- Job: the pivot on which a thin mower blade swings freely under a spinning disc. Owners undo it with a screwdriver when they change blades.
- Blade: 0.6 mm thick, about 2.5 g, with a 6.3 mm hole. Its centre of mass runs at 103 mm radius, at 2,300 rpm.
- Disc: an M4 brass thread 8 mm long, flush with the disc's underside, 6.4 mm across.
- Below the disc: a plate that turns freely, with a 14 mm access hole that the owner turns onto the screw's axis. Its upper face is 7 mm under the disc.
- Wet grass, sand and now and then a stone.
- Three per mower, 60,000 a year, and spares.

The blade must swing while the screw is tight, so the screw needs a shoulder. It is 6 mm across in the 6.3 mm hole and 1.3 mm long, which leaves the 0.6 mm blade 0.7 mm of play for grit. The shoulder seats on the brass, so that the tightening force never reaches the blade. For that, the 0.7 mm neck between shoulder and thread is only 3 mm across. The brass thread is 3.24 to 3.42 mm across its crests, so a neck left at the thread blank's 3.55 mm would be 0.13 to 0.31 mm too thick to enter it, and would hold the shoulder off. The thread dies roll the neck in.

At 2,300 rpm the blade pulls with 0.0025 x 0.103 x 241² = 15 N. That is little for an M4; stones are the harder case, so the steel is hardened to class 8.8. Their knocks can also work the screw loose, and a plain thread would do nothing to hold it. So its thread has a nylon locking patch 4 mm long, clear of the first two turns. The patch grips less each time the screw is undone, so new blades come with new screws.

The head is 11 mm across. It covers the blade's hole well and still passes the 14 mm opening. It is 2.4 mm high with a bevelled rim, and ends 3.3 mm short of the plate. A slot 1.2 mm wide and 1.3 deep takes a flat screwdriver.

At 60,000 a year, heading and thread rolling waste almost no steel. Zinc plating protects it from the wet, and the patch goes on over the zinc.

CAD program (build123d, mm):

```python
"""Blade screw, thread up; the disc's underside is at z = 1."""

import math
from functools import cache
from build123d import *

ADD, CUT = Mode.ADD, Mode.SUBTRACT


def tan(degrees):
    return math.tan(math.radians(degrees))


def box(x0, x1, y0, y1, r=0):
    return [(x0, y0, r), (x1, y0, r), (x1, y1, r), (x0, y1, r)]


def outline(corners, z=0, inset=0, slope=0):
    """A wire through corners (x, y, radius), anticlockwise, drawn in by inset; it rises by slope along y."""
    points, turns = [Vector(c[:2]) for c in corners], []
    for i, (p, corner) in enumerate(zip(points, corners)):
        a, b = (p - points[i - 1]).normalized(), (points[(i + 1) % len(points)] - p).normalized()
        p += Vector(-a.Y - b.Y, a.X + b.X) * (inset / (1 + a.dot(b)))
        half = math.radians(a.get_angle(b)) / 2
        r = corner[2] and max(corner[2] - math.copysign(1, a.cross(b).Z) * inset, 0.3)
        turn = (p - a * r * math.tan(half), p + (b - a).normalized() * r * (1 / math.cos(half) - 1), p + b * r * math.tan(half))
        turns.append([Vector(q.X, q.Y, z + slope * q.Y) for q in turn])
    edges = []
    for i, turn in enumerate(turns):
        edges += [Edge.make_line(turns[i - 1][2], turn[0])] + ([Edge.make_three_point_arc(*turn)] if corners[i][2] else [])
    return Wire(edges)


def prism(corners, z0, z1, inset=0, draft=1, edge=0):
    """The outline holds at z0 and narrows by the draft toward z1, where its edge may be bevelled."""
    lean, way = abs(z1 - z0) * tan(draft), math.copysign(1, z1 - z0)
    levels = [(z0, inset), (z1 - way * edge, inset + lean), (z1, inset + lean + edge)] if edge else [(z0, inset), (z1, inset + lean)]
    return Solid.make_loft([outline(corners, *level) for level in levels], ruled=True)


def spun(profile):
    """A profile of (radius, z) turned about z."""
    return Solid.revolve(Face(Wire.make_polygon([(r, 0, z) for r, z in profile])), 360, Axis.Z)


def Prism(*sizes, mode=ADD, **more):
    add(prism(*sizes, **more), mode=mode)


def Spun(profile, mode=ADD):
    add(spun(profile), mode=mode)


DISC_UNDER = 1
BLADE_NECK, BLADE_SLOT = 3, (1.2, -1.4)  # the neck clears the brass thread's crests, so that the shoulder seats
BLADE_SCREW = [(0, 7.5), (1.5, 7.5), (2, 7), (2, 1.7), (BLADE_NECK / 2, 1.7), (BLADE_NECK / 2, DISC_UNDER), (3, DISC_UNDER), (3, -0.3), (5.5, -0.3), (5.5, -1.3), (4.5, -2.7), (0, -2.7)]  # M4, with a locking patch from z = 2.1 to 6.1 and a shoulder for the blade


@cache
def make_blade_screw():
    with BuildPart() as screw:
        Spun(BLADE_SCREW)
        Prism(box(-7, 7, -BLADE_SLOT[0] / 2, BLADE_SLOT[0] / 2), -3, BLADE_SLOT[1], draft=0, mode=CUT)
    return screw.part


result = make_blade_screw()
```
